Thirty-two magnet rods hang from one frame and dip together into plastic sleeves. Datum: the middle of the rod pattern.

- Rods: four rows at x ±52 and ±106, eight per row at 9 mm pitch from front to back. Each has an M3 shank 6 mm long above a 4 mm shoulder, and weighs about 6 g.
- The rods reach 60.5 mm down and enter sleeves with a 4.6 mm bore, so they must hang square and on pitch.
- No shank may stand out at the top.
- Carrier: a crossbar on top at the rear, 170 wide, from 47 to 57 mm behind the datum. It has M3 threads at x 0 and ±79 and 2.5 mm dowels at x ±68, all 52 behind.
- The frame comes off for service and must return to its place.
- An unpowered motor holds the lift up by its detent alone, so the frame may weigh 0.25 kg at most.
- 70% ethanol and UV.
- 300 a year.

A rod has only 0.3 mm of room on each side in its sleeve. All 32 threads are therefore cut in one plate of 6061, so pitch and squareness come from the milling machine and not from assembly. The plate is 8 mm thick: the 6 mm shanks end 2 mm below its top, and the shoulders pull up against its flat underside.

Solid, the 224 x 98 mm plate would weigh 0.47 kg. Three windows leave a 12 mm bar along each row, with 4.5 mm of metal beside each thread. That brings it to about 7,900 mm² x 8 mm x 2.7 g/cm³ = 0.17 kg. The windows have 6 mm corners, which a 10 mm cutter can make.

The rear strip is 12 mm deep, to cover the 10 mm crossbar. Two reamed 2.5 mm holes fit its dowels and bring the frame back to the same place; the three screws in 3.4 mm holes only clamp. Anodising protects the surface against wiping.

CAD program (OpenSCAD, mm):

```openscad
// Rod frame.

$fn = 96;
eps = 0.01;

function row(count, pitch, middle = 0) =
    [for (k = [0 : count - 1]) middle + (k - (count - 1) / 2) * pitch];

SIDES = [-1, 1];
CLEAR_3 = 3.4;
DOWEL_D = 2.5;
ROD_D = 3;
PITCH = 9;
SEATS = row(2, 158);
WELL_Y = row(8, PITCH);
ROWS = [for (x = SEATS, s = SIDES) x + s * 3 * PITCH];
RODS = [for (x = ROWS, y = WELL_Y) [x, y]];
FRAME_T = 8;
FRAME_BACK = 57;
ROD_FRAME_W = 224;
ROD_FRONT = -41;
YOKE_T = 10;
FRAME_SCREWS = [for (x = concat(SEATS, [0])) [x, FRAME_BACK - YOKE_T / 2]];
FRAME_DOWELS = [for (s = SIDES) [s * 68, FRAME_BACK - YOKE_T / 2]];

module panel(width, low, top, radius) {
    translate([0, (low + top) / 2])
        offset(r = radius)
            square([width - 2 * radius, top - low - 2 * radius], center = true);
}

module bore(points, d, depth) {
    for (p = points)
        translate([p[0], p[1], -eps])
            cylinder(d = d, h = depth + 2 * eps);
}

// A plate with a bar along each row of rods.
module ladder(width, front) {
    bar = width - 2 * ROWS[len(ROWS) - 1];
    difference() {
        linear_extrude(height = FRAME_T)
            difference() {
                panel(width, front, FRAME_BACK, 2);
                for (i = [0 : len(ROWS) - 2])
                    translate([(ROWS[i] + ROWS[i + 1]) / 2, 0])
                        panel(ROWS[i + 1] - ROWS[i] - bar,
                              front + 7, FRAME_BACK - YOKE_T - 2, 6);
            }
        bore(FRAME_SCREWS, CLEAR_3, FRAME_T);
        bore(FRAME_DOWELS, DOWEL_D, FRAME_T);
    }
}

difference() {
    ladder(ROD_FRAME_W, ROD_FRONT);
    bore(RODS, ROD_D, FRAME_T);
}
```
